The front half of a toy's two-button remote, held in a small child's two hands. Datum: the middle of the face; y points at the toy, depths run inward.

- Back half: meets at depth 11. Its four 2.6 mm screws are at (±32, ±23.5), with seats at depth 12.
- Buttons: 16.5 mm, at x = ±31, on 20.4 mm flanges at depth 2.3. Each flange has a 2.1 mm notch in its edge, 10.4 mm above its centre; the arrows must stay upright.
- Circuit board: at depth 8.5, on 2.2 mm screws at (±17, 2).
- Indicator, 3 mm, at (0, 16). Infrared lamp, 3 mm across and 5.2 mm long, lies in the joint with its base at y = 42.5 and points along y.
- Cemented on: two 1.2 mm grip pads round the buttons, with 2.5 mm pegs at (±22, ±22), and a 26 x 41 mm panel between them, with pegs at (±7, -8).
- At most 125 x 95 mm; survives drops.
- 60,000 a year.

Two hands suggest two round grips. The shell joins two lobes of 35.5 mm radius into a body 110 mm wide, with a hood at the top for the infrared lamp. ABS takes drops, and one injection moulding can carry every seat. Main walls are 2 mm.

Pads and panel lie in recesses 0.8 mm deep, so their edges are hard to pick at; 1.2 mm of wall stays behind them. Each has one peg in a 2.6 mm hole and the other in a slot, which absorbs differences in shrinkage.

The 17 mm button holes leave 0.25 mm all round. A small peg beside each enters the flange's notch and keeps the arrow upright.

Bosses reach down to the board and to the back half's screw seats. The hood's hollow is split at the joint, so the lamp is laid in and then trapped, and the mould's core forms this half without a slide.

The infrared lamp's tip stands at y = 47.7. A hood that ended at y = 47 would leave 0.7 mm of it bare, and a drop square on the hood would land on the lamp. So the rim round the hood's hollow reaches y = 48.2, 0.5 mm beyond the tip. The joint runs through this rim, so the back half's designer is asked for the same one: 20 mm wide at y = 48.2, round a hollow 2.9 mm deep whose mouth is 15.2 mm wide and reaches 6.4 mm from the joint.

The small raised arrow on the face starts at depth 0.5. Under its tip the shell's rounded edge has fallen to depth 0.3, so an arrow that started at depth 0.2 would hang 0.1 mm above it, an undercut.

The part in CadQuery (millimetres):

```python
"""Handset front."""

import math
import cadquery as cq

SIDES = (-1, 1)
DRAFT = 0.6
WALL, THIN = 2.0, 1.5
PILOT = 2.1
BOSS = 5.4
GRIP = 6.0
SMALL_PILOT = 1.75
SMALL_BOSS = 4.6
LOBE_X = 19.5
LOBE_R = 35.5
HAND_SPLIT = -11.0
HOOD_TOP, HOOD_HALF, HOOD_DEPTH, HOOD_WALL = 48.2, 10.0, 8.0, 4.6
STEP_HALF, STEP_TOP, STEP_DEPTH, RISER_HALF, RISER_TOP, RISER_DEPTH = 20.0, 38.5, 10.0, 16.0, 37.5, 6.0
PAD_R = 30.2
PAD_X = 42.7
PAD_INNER = 18.0
PAD_INNER_R = 35.6
PAD_SINK = 0.8
PAD_PEGS = [(22, s * 22) for s in SIDES]
PEG_HOLE = 2.6
PEG_SLOT = 3.4
WINDOW_HALF, WINDOW_END, WINDOW_H, WINDOW_PEGS, LAMP_Y = 13.0, 4.7, 20.5, [(s * 7, -8) for s in SIDES], 16.0
BUTTON_X = 31.0
BUTTON_D = 16.5
BUTTON_FLANGE = 20.4
SENDER_Z = -8.5
SENDER_SCREWS = [(s * 17, 2) for s in SIDES]
HAND_SCREWS = [(s * 32, t * 23.5) for s in SIDES for t in SIDES]


def slope(height, angle=DRAFT):
    return abs(height) * math.tan(math.radians(angle))


def mirrored(half):
    """A whole outline from the points of its right half."""
    return [*half, *((-x, y) for x, y in reversed(half) if x)]


def level(z):
    return cq.Workplane("XY", origin=(0, 0, z))


def peg(spots, d, root, tip, draft=DRAFT):
    """Round bosses or cored holes, d across at the tip and wider toward the root."""
    cone = cq.Solid.makeCone(
        d / 2 + slope(tip - root, draft), d / 2, abs(tip - root),
        cq.Vector(0, 0, 0), cq.Vector(0, 0, math.copysign(1, tip - root)),
    )
    return level(root).pushPoints(spots).eachpoint(lambda loc: cone.moved(loc), True)


def bore(spots, d, low, high):
    """Straight holes for pins and screws."""
    return level(low).pushPoints(spots).circle(d / 2).extrude(high - low)


def pilot(spots, d, mouth, floor):
    """Cored holes for thread-forming screws, d across in the middle of the grip."""
    return peg(spots, d - 2 * slope(abs(floor - mouth) - GRIP / 2), mouth, floor)


def block(x, y, root, tip, draft=DRAFT):
    """A rib or pocket that spans x and y at its tip and is wider toward its root."""
    grow = slope(tip - root, draft)
    plane = cq.Plane((sum(x) / 2, sum(y) / 2, root), (1, 0, 0), (0, 0, math.copysign(1, tip - root)))
    return (
        cq.Workplane(plane)
        .rect(x[1] - x[0] + 2 * grow, y[1] - y[0] + 2 * grow)
        .extrude(abs(tip - root), taper=draft)
    )


HAND_DRAFT = 1.5


def lobes(grow=0.0):
    """The front half of the handset, from the parting to its face."""
    end, r = grow, LOBE_R + grow
    profile = [(0, HAND_SPLIT), (r, HAND_SPLIT), (r - slope(end - HAND_SPLIT, HAND_DRAFT), end), (0, end)]
    left, right = (
        cq.Workplane(cq.Plane((s * LOBE_X, 0, 0), (-s, 0, 0), (0, s, 0)))
        .polyline(profile)
        .close()
        .revolve(360, (0, 0, 0), (0, 1, 0))
        .faces(">Z")
        .edges()
        .fillet(3.6 + grow)
        for s in SIDES
    )
    return left.union(right)


def hood(inside=False):
    side, top = (THIN, HOOD_TOP - HOOD_WALL) if inside else (0, HOOD_TOP)
    outline = mirrored([(HOOD_HALF + 4 - side, 25), (HOOD_HALF + (HOOD_TOP - top) * 0.18 - side, top)])
    return level(HAND_SPLIT).polyline(outline).close().extrude(HOOD_DEPTH - side, taper=HAND_DRAFT)


def funnel():
    """The hollow in the hood's end, whose rim stands 0.5 beyond the infrared lamp."""
    grow = slope(3, 58.9)
    return (
        cq.Workplane(cq.Plane((0, HOOD_TOP + 0.1, HAND_SPLIT), (1, 0, 0), (0, -1, 0)))
        .rect(5.6 + 2 * grow, 3.2 + 2 * grow)
        .extrude(3, taper=58.9)
    )


HOOD_LAMP = cq.Plane((0, HOOD_TOP - HOOD_WALL - 1.05, HAND_SPLIT), (1, 0, 0), (0, 1, 0))


def handset_room():
    riser = block((THIN - RISER_HALF, RISER_HALF - THIN), (30, RISER_TOP - THIN), HAND_SPLIT, HAND_SPLIT + RISER_DEPTH - THIN, HAND_DRAFT)
    return lobes(-WALL).union(hood(inside=True)).union(riser)


def handset_half():
    """A hollow half with its share of the hood and of the steps beside it."""
    lamp = HOOD_LAMP.origin.y
    return (
        lobes()
        .union(hood())
        .union(block((-STEP_HALF, STEP_HALF), (25, STEP_TOP), HAND_SPLIT, HAND_SPLIT + THIN, HAND_DRAFT * STEP_DEPTH / THIN))
        .union(block((-RISER_HALF, RISER_HALF), (30, RISER_TOP), HAND_SPLIT, HAND_SPLIT + RISER_DEPTH, HAND_DRAFT))
        .cut(handset_room())
        .cut(funnel())
        .union(block((-3, 3), (lamp - 1.3, lamp - 0.15), HAND_SPLIT + HOOD_DEPTH - 1, HAND_SPLIT + 0.7))  # behind the lamp
        .cut(cq.Workplane(HOOD_LAMP).workplane(offset=1).circle(3.1 / 2).extrude(5))
    )


def pad_outline(grow=0.0):
    return (
        cq.Sketch()
        .push([(LOBE_X, 0)])
        .circle(PAD_R + grow)
        .reset()
        .push([(PAD_INNER - PAD_INNER_R, 0)])
        .circle(PAD_INNER_R - grow, mode="s")
        .reset()
        .vertices(">Y or <Y")
        .fillet(6 + grow)
        .reset()
        .push([(PAD_X + grow + 10, 0)])
        .rect(20, 80, mode="s")
        .reset()
    )


def window(grow, low, high):
    end, half, h = WINDOW_END + grow, WINDOW_HALF + grow, WINDOW_H + grow
    return (
        level(low)
        .moveTo(-end, -h)
        .lineTo(end, -h)
        .threePointArc((half, 0), (end, h))
        .lineTo(-end, h)
        .threePointArc((-half, 0), (-end, -h))
        .close()
        .extrude(high - low)
    )


BUTTONS = [(s * BUTTON_X, 0) for s in SIDES]
HAND_JOINT = HAND_SPLIT - 1


def make_grooves():
    start, end = PAD_X + 1.2, 56
    grooves = (
        level(-2.5)
        .pushPoints([(s * (start + end) / 2, k * 4.3) for s in SIDES for k in range(-3, 4)])
        .rect(end - start, 0.5)
        .extrude(3.5)
    )
    for s in SIDES:
        for t in SIDES:
            (ax, ay), (bx, by) = (s * (PAD_X + 1.4), t * 19.6), (s * (PAD_X + 6), t * 23)
            grooves = grooves.union(
                level(-2.5)
                .center((ax + bx) / 2, (ay + by) / 2)
                .slot2D(math.hypot(bx - ax, by - ay) + 0.5, 0.5, math.degrees(math.atan2(by - ay, bx - ax)))
                .extrude(3.5)
            )
    return grooves.cut(lobes(-0.25))


def make_handset_front():
    pad = level(-PAD_SINK).placeSketch(pad_outline(0.15)).extrude(1 + PAD_SINK)
    arrow = level(-0.5).polyline(mirrored([(0, 27), (3.4, 23.2)])).close().extrude(0.9).edges("|Z").fillet(0.3)
    body = (
        handset_half()
        .cut(make_grooves())
        .cut(pad)
        .cut(pad.rotate((0, 0, 0), (0, 0, 1), 180))
        .cut(window(0.1, -PAD_SINK, 1))
        .union(arrow)  # rooted below the shell's rounded edge
        .union(peg(HAND_SCREWS, BOSS, -WALL, HAND_JOINT))
        .union(peg(SENDER_SCREWS, SMALL_BOSS, -WALL, SENDER_Z))
        .union(peg([(x, BUTTON_FLANGE / 2 + 0.2) for x, _ in BUTTONS], 1.6, -WALL, -WALL - 2.2, draft=2))
        .cut(pilot(HAND_SCREWS, PILOT, HAND_JOINT, -WALL))
        .cut(pilot(SENDER_SCREWS, SMALL_PILOT, SENDER_Z, -WALL))
        .cut(bore(BUTTONS, BUTTON_D + 0.5, -WALL, 0))
    )
    # each pad and the window have one round hole and one slot
    (pad_hole, pad_slot), (window_hole, window_slot) = PAD_PEGS, WINDOW_PEGS
    holes = [(s * pad_hole[0], pad_hole[1]) for s in SIDES] + [window_hole]
    pad_slots = [(s * pad_slot[0], pad_slot[1]) for s in SIDES]
    return (
        body.cut(bore(holes, PEG_HOLE, -WALL, 0))
        .cut(level(-WALL).pushPoints(pad_slots).slot2D(PEG_SLOT, PEG_HOLE, 90).extrude(WALL))
        .cut(level(-WALL).pushPoints([window_slot]).slot2D(PEG_SLOT, PEG_HOLE).extrude(WALL))
        .cut(bore([(0, LAMP_Y)], 3.3, -WALL, 0))
    )


result = make_handset_front()
```
